This plate carries a desktop robot arm and joins it to a bench. Datum: arm axis (0, 0), y forward, millimetres.

- Bench: M5 screws at x ±84.5, y −38.5, 2.5 and 43.5; 6 mm pins, 5 high, at (0, 64) and (0, −140). The plate lies flat on it.
- Pedestal on top: six M4 threads on a 92.6 circle from 30°; a round 4 mm pin at 60°, and at 240° a diamond pin, 3.98 mm over its lands, which locates only across the line between the two.
- Housing on top: foot 153 wide, R12, y −76.5 to 80.5; column R80; rear box 119 narrowing to 110, ending at y −157.5. M6 screws come down at (±62.5, ±62.5); M3 inserts at (±49.5, −130).
- Power supply, shedding 16 W: M3 threads at (±40, −106.5) and (±40, −60.5).
- M3 screws from above: (62, ±34), (−46.3, −7.5). M4 earth screws: (25, −128), (−28, −131).
- Tilting load 50 N m. Indoors. 100 a year.

The plate must take 50 N m, spread the supply's heat and give earth screws a sound thread. Aluminium 6061 does all three. At 6.35 mm it is thicker than the 5 mm bench pins and gives the M6 screws a full diameter of thread.

The pedestal's screws see up to 4 x 50 / (6 x 0.0926) = 360 N each. Their countersinks are 2.2 mm deep, which leaves 4.1 mm of metal under the heads. Everything that is screwed from below is countersunk, so the plate lies flat on the bench.

The outline is cut by laser. It follows the housing's footprint and adds a 182 x 100 mm rectangle with R5 corners, whose ears bring the M5 screws outside the column. The holes are made in a jig, because pins and pedestal must agree. The front bench pin has a round hole, 6 H7; the rear one, at (0, −140), has a milled slot, 6 H7 wide and 7 mm long along y. Two round holes 204 mm apart would allow, even on ground h6 pins, only 0.02 mm of error between plate and bench, less than a bench is commonly drilled to. The slot allows 0.5 mm each way, and still keeps the plate from turning. Anodising is masked at threads, fits and earth points.

CAD program (OpenSCAD, mm):

```openscad
// Base plate.

$fn = 96;

PLATE_T = 6.35;
EAR_X = 91;
EAR_Y = 2.5;
EAR_L = 100;
EAR_R = 5;
TABLE_HOLE = 5.5;  // for M5 screws, whose heads clear the column
TABLE_X = 84.5;
TABLE_PITCH = 41;
TABLE_DOWEL = 6;  // H7, for two pins that stand 5 out of the table
TABLE_DOWELS = [[0, 64], [0, -140]];
TABLE_SLOT_L = 7;  // the rear pin's slot takes up 0.5 each way in the distance between the pins
COLUMN_R = 80;
FOOT_HALF = 76.5;
FOOT_FRONT = 80.5;
FOOT_R = 12;
BOX_END = -157.5;
BOX_RIM = 2;
BOX_HALF = [55, 59.5];  // half widths
BOX_SWELL = [-124, -96];  // the stretch over which one swells to the other
WELL_AT = 62.5;
CLEAR = [[2, 2.4], [3, 3.4], [4, 4.5], [5, 5.5], [6, 6.6]];
SUNK_HEAD = 2.24;  // ISO 10642: head over thread
SLIP = 0.03;
PEDESTAL_CIRCLE_R = 46.3;
DOWEL_TURN = 60;
SUPPLY_Y = -83.5;
EARTH_AT = [25, -128];
BOND_AT = [-28, -131];
CHOPPER_AT = [62, 0];
CHOPPER_PITCH = 68;
CLIP_ARM = 7.5;
EPS = 0.01;

function polar(radius, angle) = radius * [cos(angle), sin(angle)];

function circle_of(radius, count, start = 0) =
    [for (k = [0 : count - 1]) polar(radius, start + 360 * k / count)];

function corners(x, y) = [for (sx = [-1, 1], sy = [-1, 1]) [sx * x, sy * y]];

function moved(points, by) = [for (p = points) p + by];

TABLE_HOLES = [for (s = [-1, 1], k = [-1 : 1]) [s * TABLE_X, EAR_Y + k * TABLE_PITCH]];
WELLS = corners(WELL_AT, WELL_AT);
BOX_SCREWS = [[-49.5, -130], [49.5, -130]];
PEDESTAL_SCREWS = circle_of(PEDESTAL_CIRCLE_R, 6, 30);
PEDESTAL_DOWELS = circle_of(PEDESTAL_CIRCLE_R, 2, DOWEL_TURN);
BASE_CLIP_AT = [-PEDESTAL_CIRCLE_R, -CLIP_ARM];
CHOPPER_EARS = circle_of(CHOPPER_PITCH / 2, 2, 90);
SUPPLY_SCREWS = corners(40, 23);

module holes(points, d) {
    for (p = points)
        translate([p.x, p.y, -EPS])
            cylinder(d = d, h = PLATE_T + 2 * EPS);
}

// A 90 degree cone from the underside into the plate.
module cones(points, mouth, d) {
    for (p = points)
        translate([p.x, p.y, -EPS])
            cylinder(r1 = mouth / 2 + EPS, r2 = d / 2, h = (mouth - d) / 2 + EPS);
}

module countersunk(points, m) {
    holes(points, lookup(m, CLEAR));
    cones(points, SUNK_HEAD * m, lookup(m, CLEAR));
}

module rounded(size, radius) {
    offset(r = radius)
        square([size.x - 2 * radius, size.y - 2 * radius], center = true);
}

// A slot along y.
module slot(length, width) {
    hull()
        for (s = [-1, 1])
            translate([0, s * (length - width) / 2])
                circle(d = width);
}

// Two like arcs from start to end, along x at both ends.
function s_curve(start, end, steps = 12) =
    let (
        half = (end - start) / 2,
        radius = (half * half) / (2 * half.y),
        turn = 2 * atan(half.y / half.x),
        arc = [for (k = [0 : steps])
            radius * [sin(turn * k / steps), 1 - cos(turn * k / steps)]]
    )
    concat(
        [for (p = arc) start + p],
        [for (k = [steps - 1 : -1 : 0]) end - arc[k]]
    );

module box_plan() {
    narrow = BOX_HALF[0];
    wide = BOX_HALF[1];
    side = concat(
        [for (a = [0 : 7.5 : 90])
            [BOX_END + BOX_RIM * (1 - cos(a)), narrow - BOX_RIM * (1 - sin(a))]],
        s_curve([BOX_SWELL[0], narrow], [BOX_SWELL[1], wide]),
        [[0, wide]]
    );
    rotate(90)  // drawn along x, then turned to lie along y
        polygon(concat(
            side,
            [for (k = [len(side) - 1 : -1 : 0]) [side[k].x, -side[k].y]]
        ));
}

module foot_plan() {
    translate([0, (FOOT_FRONT - FOOT_HALF) / 2])
        rounded([2 * FOOT_HALF, FOOT_FRONT + FOOT_HALF], FOOT_R);
}

module base_plate_plan() {
    box_plan();
    foot_plan();
    circle(COLUMN_R);
    translate([0, EAR_Y])
        rounded([2 * EAR_X, EAR_L], EAR_R);
}

difference() {
    linear_extrude(PLATE_T)
        base_plate_plan();
    holes(TABLE_HOLES, TABLE_HOLE);
    holes([TABLE_DOWELS[0]], TABLE_DOWEL);
    translate([TABLE_DOWELS[1].x, TABLE_DOWELS[1].y, -EPS])
        linear_extrude(PLATE_T + 2 * EPS)
            slot(TABLE_SLOT_L, TABLE_DOWEL);
    holes(WELLS, 6);
    holes([EARTH_AT, BOND_AT], 4);
    holes(PEDESTAL_DOWELS, 4 + SLIP);
    holes(concat([BASE_CLIP_AT], moved(CHOPPER_EARS, CHOPPER_AT)), 3);
    countersunk(PEDESTAL_SCREWS, 4);
    countersunk(concat(BOX_SCREWS, moved(SUPPLY_SCREWS, [0, SUPPLY_Y])), 3);
}
```
